- The front of a mains-powered controller: it holds a touch display and keeps splashes out (IP44).
- Datum: the middle of the box's back; x right, y up, z forward.
- Base: meets the cover at z = 52, outline 226 × 219 mm, with corners of 18 mm radius at the top and 5 mm at the bottom. Its rim has a groove 2.5 mm wide and 4 mm deep, 1.2 mm in from the edge, holding a 2.5 mm sponge cord.
- Screws: M3, with 7 mm sealing washers, into inserts in 8 mm posts at (±98, ±76.5), flush with z = 52. The two halves may shrink differently by a few tenths of a millimetre.
- Display: glass 131 × 87 × 1.5 mm, with a panel 121 × 76 mm behind it, centred at (0, 26.5). It is held by tape round the glass's edge and sits flush.
- Fitters will lift the cover off for service.
- Front no further out than z = 90.
- 800 a year.

Flush glass, screw posts and a sealing edge in one piece point to injection moulding. The material is PC-ABS V0, flame retardant because there is mains inside. Walls are 3 mm, and the front is at z = 73.

The glass lies in a recess 131.6 × 87.6 mm and 1.7 mm deep, which takes the glass and tape 0.2 mm thick. In a recess only as deep as the glass, it would stand 0.2 mm proud. The opening behind it is 123 × 79 mm, which clears the panel and leaves a ledge about 4 mm wide for the tape.

A tongue 1.2 mm wide and 2.3 mm deep runs round the edge. It leaves the cord 1.7 mm of the groove's depth, a 32% squeeze.

Posts reach back to the base's inserts. Their 4 mm holes and 7.8 mm sinks give screws and washers about 0.3 mm of room each way, for unequal shrinkage. The sinks are 4 mm deep and hide the heads.

Two lugs stand 3 mm out at the bottom edge, for prying the cover off.

The model, in FreeCAD:

```python
"""Cover."""

import math

import FreeCAD as App
import Part
from FreeCAD import Vector

BOX_W = 226
BOX_H = 219
BASE_DEPTH = 52
BOX_DEPTH = 73
BOX_WALL = 3
TOP_R, BOTTOM_R, CHIN_R, BOX_DRAFT, PRY_LUG_X = 18, 5, 18, 1, 72
TONGUE = (1.2, 2.3)
BOX_SCREWS, SCREW_SINK = [(x, y) for x in (-98, 98) for y in (-76.5, 76.5)], 4
COVER_HOLE, SINK_D = 4, 7.8  # room for the M3 screws and their washers when base and cover shrink unequally
GLASS = (131, 87)
GLASS_T = 1.5
TAPE_T = 0.2  # under the glass's edge
GLASS_R = 4
SCREEN_Y = 26.5
BEZEL = 3.5


def box_outline(inset, top_r, bottom_r, z):
    """The enclosure's outline, set in, with its corner radii, at a height."""
    arcs = []
    corners = [(1, 1, top_r), (-1, 1, top_r), (-1, -1, bottom_r), (1, -1, bottom_r)]
    for i, (sx, sy, r) in enumerate(corners):
        center = Vector(sx * (BOX_W / 2 - inset - r), sy * (BOX_H / 2 - inset - r), z)
        circle = Part.Circle(center, Vector(0, 0, 1), r)
        arcs.append(Part.ArcOfCircle(circle, i * math.pi / 2, (i + 1) * math.pi / 2))
    edges = []
    for arc, following in zip(arcs, arcs[1:] + arcs[:1]):
        edges.append(arc.toShape())
        edges.append(Part.LineSegment(arc.EndPoint, following.StartPoint).toShape())
    return Part.Wire(edges)


def box_block(inset, start, end, draft=BOX_DRAFT, radius=0):
    """The enclosure's outline at the seam, set in, drafted between two heights, and rounded at the upper end."""
    bottom_r = max(BOTTOM_R - inset, radius + 1.3)
    outlines = []
    for z in (start, end):
        lean = (z - BASE_DEPTH) * math.tan(math.radians(draft))
        outlines.append(box_outline(inset + lean, TOP_R - inset - lean, bottom_r - lean, z))
    block = Part.makeLoft(outlines, True, True)
    if radius:
        block = block.makeFillet(radius, [e for e in block.Edges if e.BoundBox.ZMin > end - 0.01])
    return block


def cover_block(inset, start):
    """The cover's outside, or its hollow: flat in front, and curving back at the chin."""
    r = CHIN_R - inset
    y, z = CHIN_R - BOX_H / 2, BOX_DEPTH - CHIN_R
    chin_start = Vector(-BOX_W, y - r, z)
    chin_middle = Vector(-BOX_W, y - r * math.sqrt(0.5), z + r * math.sqrt(0.5))
    chin_end = Vector(-BOX_W, y, z + r)
    chin = Part.Arc(chin_start, chin_middle, chin_end).toShape()
    rest = Part.makePolygon([
        chin_end,
        Vector(-BOX_W, BOX_H, z + r),
        Vector(-BOX_W, BOX_H, 0),
        Vector(-BOX_W, -BOX_H, 0),
        Vector(-BOX_W, -BOX_H, z),
        chin_start,
    ])
    side = Part.Face(Part.Wire([chin] + rest.Edges)).extrude(Vector(2 * BOX_W, 0, 0))
    return box_block(inset, start, BOX_DEPTH - inset, radius=3 - 0.7 * inset).common(side)


def screen_block(grow, radius, start, end):
    """The glass's outline, grown on every side, between two heights."""
    w, h = GLASS[0] + 2 * grow, GLASS[1] + 2 * grow
    block = Part.makeBox(w, h, end - start, Vector(-w / 2, SCREEN_Y - h / 2, start))
    return block.makeFillet(radius, [e for e in block.Edges if e.BoundBox.ZLength > 0.1])


ledge = BOX_DEPTH - GLASS_T - TAPE_T

# the hollow runs on down through the tongue, where the chin's corners are a little tighter
below = BASE_DEPTH - 5
chin_half = Part.makeBox(2 * BOX_W, BOX_H, BASE_DEPTH, Vector(-BOX_W, -BOX_H, 0))
hollow = (
    cover_block(BOX_WALL, below)
    .cut(chin_half)
    .fuse(box_block(BOX_WALL, below, BASE_DEPTH).common(chin_half))
    .removeSplitter()
)
tongue = box_block(BOX_WALL - TONGUE[0], BASE_DEPTH - TONGUE[1], BASE_DEPTH, -BOX_DRAFT)
cover = cover_block(0, BASE_DEPTH).fuse(tongue).cut(hollow)

lugs = [
    Part.makeBox(15, 4, 2.5, Vector(x - 7.5, -BOX_H / 2 - 3, BASE_DEPTH))
    for x in (-PRY_LUG_X, PRY_LUG_X)
]
cover = (
    cover.multiFuse(lugs)
    .fuse(screen_block(BEZEL + 2, GLASS_R + BEZEL + 2, ledge - 2.5, BOX_DEPTH - BOX_WALL))
    .cut(screen_block(0.3, GLASS_R + 0.3, ledge, BOX_DEPTH))
    .cut(screen_block(-4, 1, BASE_DEPTH, ledge))
)

# the groove round the bezel
groove = screen_block(BEZEL + 0.6, GLASS_R + BEZEL + 0.6, BOX_DEPTH - 0.8, BOX_DEPTH).cut(
    screen_block(BEZEL - 0.6, GLASS_R + BEZEL - 0.6, BOX_DEPTH - 0.8, BOX_DEPTH)
)
cover = cover.cut(groove)

seat = BOX_DEPTH - SCREW_SINK
for x, y in BOX_SCREWS:
    profile = Part.makePolygon([
        Vector(x + r, y, z)
        for r, z in [
            (0, BASE_DEPTH),
            (3.8, BASE_DEPTH),
            (4.1, seat - 3),
            (5.8, seat - 2),
            (6, BOX_DEPTH - 1),
            (0, BOX_DEPTH - 1),
            (0, BASE_DEPTH),
        ]
    ])
    boss = Part.Face(profile).revolve(Vector(x, y, 0), Vector(0, 0, 1), 360)
    sink = Part.makeCone(
        SINK_D / 2 - SCREW_SINK * math.tan(math.radians(BOX_DRAFT)),
        SINK_D / 2,
        SCREW_SINK,
        Vector(x, y, seat),
    )
    hole = Part.makeCone(
        COVER_HOLE / 2 + (seat - BASE_DEPTH) * math.tan(math.radians(BOX_DRAFT / 2)),
        COVER_HOLE / 2,
        seat - BASE_DEPTH,
        Vector(x, y, BASE_DEPTH),
    )
    cover = cover.fuse(boss).cut(sink).cut(hole)

result = cover.removeSplitter()
Part.show(result)
```
